A vacuum lifting cup's handle is screwed to a 2 mm steel plate buried in its rubber pad, and this part gives each screw its thread. Take the plate's underside as datum: the plate has an 8.2 mm hole, the handle's foot seats 8 mm above the datum, and an M5 screw reaches 7 mm down from that seat. The space under vacuum begins 7 mm below the datum, and no air may pass along the screw into it. Rubber is moulded round the part and the cup is rinsed with water. The handle pulls upward with up to 552 N, if one screw takes the whole share of its foot. 120,000 are needed a year.

The pull is upward, so the nut goes in from below and a 12 mm flange, 1.5 mm thick, bears on the plate's underside. The weld then only has to hold it in place and stop it turning.

An 8 mm barrel passes the 8.2 mm hole and ends level with the foot's seat, so the screw clamps steel on steel and no rubber. Its wall outside the M5 thread is 1.5 mm. At 552 N the barrel sees 552 / 30.6 mm² = 18 MPa from the load.

To stop air, the lower end is closed. The thread is 9.5 mm deep and the drilled hole 11.5 mm, which leaves room for the tap's lead. A nose reaching 5.5 mm below the plate keeps a 2 mm floor under the hole and stays clear of the vacuum space.

At 120,000 a year, cold heading in C10C steel suits this plain stepped shape. It is tapped, projection welded bare, and zinc plated together with the plate. A flat flange would spread the welding current over 60 mm² of plate and give no sure weld. So the flange's upper face carries a headed ring of 10 mm mean diameter, 1.2 mm wide at its foot and 0.6 mm high, which melts flat in the weld and lets the flange come up to the plate.

The part in OpenSCAD (millimetres):

```openscad
// Blind nut. z = 0 on the flange, which is welded under the plate; the closed end lets no air past the screw.
// The nut is drawn as headed and tapped, with the ring that melts flat in the projection weld.

$fn = 96;

M5 = 5;
M5_PITCH = 0.8;
M5_CORE = M5 - M5_PITCH;
NUT_D = 8;
NUT_L = 8;
NUT_NOSE = 5.5;
NUT_FLANGE = 12;
NUT_FLANGE_T = 1.5;
NUT_RING = 10;  // mean diameter of the welding ring
NUT_RING_W = 1.2;  // at its foot
NUT_RING_H = 0.6;
NUT_THREAD = 9.5;  // for a screw M5 x 10
NUT_DEPTH = 11.5;  // and the tap's lead
eps = 0.01;

module flange() {
    translate([0, 0, -NUT_FLANGE_T])
        cylinder(d = NUT_FLANGE, h = NUT_FLANGE_T);
}

// The foot is sunk into the flange by eps.
module ring() {
    rotate_extrude()
        polygon([
            [(NUT_RING - NUT_RING_W) / 2, -eps],
            [(NUT_RING + NUT_RING_W) / 2, -eps],
            [(NUT_RING + NUT_RING_W) / 2, 0],
            [NUT_RING / 2, NUT_RING_H],
            [(NUT_RING - NUT_RING_W) / 2, 0]
        ]);
}

module nut() {
    difference() {
        union() {
            translate([0, 0, -NUT_NOSE])
                cylinder(d = NUT_D, h = NUT_NOSE + NUT_L);
            flange();
            ring();
        }
        translate([0, 0, NUT_L - NUT_DEPTH])
            cylinder(d = M5_CORE, h = NUT_DEPTH + eps);
        translate([0, 0, NUT_L - NUT_THREAD])
            cylinder(d = M5, h = NUT_THREAD + eps);
    }
}

nut();
```
